Between the thin wall of a drone dock and the drive of its hinged cover we need a stiff seat. The wall is 3 mm aluminium sheet, upright.

Datum: pivot axis, level and 30 mm outside the wall's face; y runs along it from the cover's arm, z is height. Two bearing blocks and a motor mount stand on your part, each with two M6 screws that come from inside the wall: at y −35, 35 and 104, all at z ±32.5. Their feet are 78 mm high and reach from y −43 to 110; their height will follow your thickness. On the axis turn a clutch, 56 mm in diameter, from y 46 to 94, and beyond y 110 a gearbox of the same diameter.

A cable grommet 20 mm across sits at y −78, z 0, and the wall's face is flat up to 44 mm above the axis, where it starts to bend outward. The clutch slips at 60 N m. Rain reaches the place. 6,000 a year.

At 60 N m the motor mount pulls on one of its screws and presses at the other, 65 mm apart: about 900 N each. A 3 mm wall would give there, and bearings and motor would move out of line.

So one plate lies under all three feet. At 5 mm it is, over its full width, 4.6 times as stiff in bending as the wall alone, (5/3)³. I make it of aluminium 5052 like the wall, laser-cut flat and powder-coated. It measures 169 × 86 mm, enough for the feet and clear of grommet and bend, with six 6.6 mm holes.

The plate's face comes within 25 mm of the axis, but clutch and gearbox have a radius of 28 mm. They would cut into it over a width of 25 mm. A window of 51 × 34 mm clears the clutch, and a notch 32 mm wide in the end clears the gearbox. Beside the window 52 of the plate's 86 mm remain, so between bearings and motor it is only 2.8 times as stiff as the wall.

CAD program (FreeCAD, mm):

```python
"""Pivot plate. x points out of the wall, whose face is at x = 255; the pivot axis is at x = 285, z = 140."""

import FreeCAD as App
import Part
from FreeCAD import Vector

CLEAR = {2: 2.4, 3: 3.4, 4: 4.5, 5: 5.5, 6: 6.6, 10: 11}  # clearance holes
NICHE_X = 255
PIVOT_Z = 140
SHOULDER_Y = 27
PLATE_T, PLATE = 5, (-53, 116, 97, 183)
BLOCK_L = 16
BLOCK_SCREW = 32.5
COUPLING_Y = 46
COUPLING_L = 48
MOUNT_Y = 98
MOUNT_L = 12


def span(y0, y1, z0, z1, r):
    """A rectangle as thick as the plate, its corners rounded."""
    box = Part.makeBox(PLATE_T, y1 - y0, z1 - z0, Vector(NICHE_X, y0, z0))
    corners = [e for e in box.Edges if e.BoundBox.XLength > PLATE_T / 2]
    return box.makeFillet(r, corners)


def oblong(length, width, r, y, z):
    return span(y - length / 2, y + length / 2, z - width / 2, z + width / 2, r)


BLOCK_SCREWS = [(y, PIVOT_Z + s * BLOCK_SCREW) for y in (-SHOULDER_Y - BLOCK_L / 2, SHOULDER_Y + BLOCK_L / 2, MOUNT_Y + MOUNT_L / 2) for s in (1, -1)]

plate = span(*PLATE, 5)
plate = plate.cut(oblong(20, 32, 3, MOUNT_Y + MOUNT_L + 9, PIVOT_Z))  # clears the gearbox
plate = plate.cut(oblong(COUPLING_L + 3, 34, 1, COUPLING_Y + COUPLING_L / 2, PIVOT_Z))  # and the clutch
for y, z in BLOCK_SCREWS:
    plate = plate.cut(Part.makeCylinder(CLEAR[6] / 2, PLATE_T + 2, Vector(NICHE_X - 1, y, z), Vector(1, 0, 0)))

result = plate
Part.show(result)
```
